- Tensions the toothed belt that pulls a cutting head along its rail: it carries the idler's fixed axle and is slid, then locked.
- It lies under a 5 mm steel plate. Datum: the axle's axis.
- The 12 mm axle stands on the holder, passes up through a slot in the plate, and is held down by an M5 screw from above that reaches 7 mm below the holder's upper face.
- Two more slots, 6.6 mm wide and 26 mm to either side, take M6 bolts. All slots allow 12 mm of travel along the rail.
- Pull: 800 N along the rail, from both strands of the belt at peak, 13.5 mm above the holder's upper face.
- A column's head lies 34 mm from the axis at mid travel, so 28 mm at the inner end.
- 300 a year.

The slots are already in the plate above, so the holder itself can be a plain strip with three round holes. I laser cut it from 5 mm S235, 74 x 26 mm.

The middle hole is threaded M5. The screw passes right through, so all 5 mm of thread carry, and the axle's screw needs no nut from below.

The two outer holes are 6.6 mm. Their bolts lock the holder by friction: at a coefficient of 0.15, 800 N needs 2.7 kN from each, which an M6 gives easily. Because they sit on both sides of the axle, in line with it, the pull does not twist the holder in its slots.

With 13 mm from axis to edge, it clears the column's head by 15 mm at the inner end of its travel. The 11 mm beyond each bolt seats a nut fully.

The part in CadQuery (millimetres):

```python
"""Idler holder."""

import cadquery as cq

PLATE = 5
CLEAR = {3: 3.4, 4: 4.5, 5: 5.5, 6: 6.6, 8: 9, 10: 11}
HOLDER_BOLT = 26
SIDES = (-1, 1)

result = (
    cq.Workplane("XY")
    .rect(26, 2 * HOLDER_BOLT + 22)
    .extrude(PLATE)
    .edges("|Z")
    .fillet(5)
    .faces(">Z")
    .workplane(origin=(0, 0, PLATE))
    .hole(5)
    .pushPoints([(0, s * HOLDER_BOLT) for s in SIDES])
    .hole(CLEAR[6])
)
```
